At the knuckle of a soft underwater finger, two metal plates do the bending and slide freely in the rubber, so something else must tie the finger to its root. That is this part's job, with a pull of up to 11 N and a bend of 0 to 72 degrees.

Measure from the knuckle axis. A cast root block, 18 mm wide, begins 9 mm toward the base. The finger's rubber begins 5.5 mm outward, and its tubes, 7.6 mm wide, at 4 mm. Both bodies are cast round this part's ends. The plates are 6 mm wide and 1 mm thick, 3.6 mm apart, and the outer one bends at 15 mm radius when the finger is cast at 62 degrees. They must not touch each other near the root, and water must reach them. The channel in the base is 12.2 mm wide. Sea water; 40 a year.

Two flat cheeks run beside the plates and follow the outer plate's 15 mm bend, so they flex with it. Each is 1.1 mm thick and 5 mm high. Over both, 11 N makes 11 / 11 mm² = 1 MPa; how far they stretch at that has to be tested. I pour the part in polyurethane rubber of Shore A 50, which bends easily and bonds to the rubber and the resin cast round it.

The cheeks are 11.4 mm over their outsides, 0.4 mm clear of the channel on each side. Inside they are 9.2 mm apart, so they pass the tubes by 0.8 mm and leave the plates 1.6 mm of water.

Ears, 1.5 mm wide and long, stand out at each end and lock into the castings. A web, 0.8 mm thick, joins the cheeks between the plates, 0.9 mm from each at the root. It stops 36 degrees round the bend, before the tubes begin.

The model, in build123d:

```python
"""Root boot."""

import math
from functools import cache
from build123d import *

SEGMENTS = (39.02, 23.03, 17.95)  # knuckle to middle joint, to end joint, to the pad
FLEXION = (62, 70, 50)  # how far each zone is curled as drawn
PLATE_SPACING = 3.6  # flexor to extensor
BEND_RADII = (15, 17.5, 20)  # of the flexor; at full curl neither plate is strained over 4 %
BOOT_W, BOOT_WALL, BOOT_WEB, BOOT_EAR = 11.4, 1.1, 0.8, 1.5
BOOT_BACK, BOOT_H = -0.5, 5  # it follows the flexor's bend
BOOT_TAIL, BOOT_END, WEB_TURN = 15.5, 14, 36  # its ends in the root block and along the first link, and how far round the bend its web goes
SIDES = (-1, 1)


def point(x, z):
    return Vector(x, 0, z)


def heading(angle):
    return point(math.cos(math.radians(angle)), math.sin(math.radians(angle)))


def palmward(angle):
    return heading(angle - 90)


HEADINGS = [180 - sum(FLEXION[:k]) for k in range(4)]  # root and the three links
AXES = [sum((heading(a) * s for a, s in zip(HEADINGS[1:k + 1], SEGMENTS)), Vector()) for k in range(3)]


def across(at, angle):
    """The plane square to a link at a point of it: x runs across the finger, y to its palm."""
    return Plane(at, x_dir=(0, -1, 0), z_dir=heading(angle))


def on_link(link, along, off=0):
    return AXES[link] + heading(HEADINGS[link + 1]) * along + palmward(HEADINGS[link + 1]) * off


def bent_line(corners, radii):
    """Straights and arcs through the corners; every bend turns toward the palm."""
    edges, last = [], corners[0]
    for before, corner, after, radius in zip(corners, corners[1:], corners[2:], radii):
        way_in, way_out = (corner - before).normalized(), (after - corner).normalized()
        tangent = radius * math.tan(math.radians(way_in.get_angle(way_out) / 2))
        edges += [Edge.make_line(last, corner - way_in * tangent), Edge.make_tangent_arc(corner - way_in * tangent, way_in, last := corner + way_out * tangent)]
    return Wire([*edges, Edge.make_line(last, corners[-1])])


def boot_line():
    return bent_line([point(BOOT_TAIL, 0), AXES[0], on_link(0, BOOT_END)], BEND_RADII[:1])


@cache
def make_root_boot():
    """Two cheeks beside the plates, with an ear at each end, and a web that keeps flexor and extensor apart."""
    line = boot_line()
    ends, cheek = (across(line @ 0, HEADINGS[0]), across(line @ 1, HEADINGS[1])), (Align.CENTER, Align.MIN)
    web = line.edges()[1].trim(0, WEB_TURN / FLEXION[0])
    with BuildPart() as boot:
        for side in SIDES:
            with BuildSketch(ends[0]):
                with Locations((side * (BOOT_W - BOOT_WALL) / 2, BOOT_BACK)):
                    Rectangle(BOOT_WALL, BOOT_H, align=cheek)
            sweep(path=line)
        for end, way in zip(ends, (1, -1)):
            with BuildSketch(end):
                with Locations(*[(side * (BOOT_W + BOOT_EAR) / 2, BOOT_BACK) for side in SIDES]):
                    Rectangle(BOOT_EAR, BOOT_H, align=cheek)
            extrude(amount=way * BOOT_EAR)
        with BuildSketch(across(web @ 0, HEADINGS[0])):
            with Locations((0, PLATE_SPACING / 2)):
                Rectangle(BOOT_W - BOOT_WALL, BOOT_WEB)
        sweep(path=web)
    return boot.part


result = make_root_boot()
```
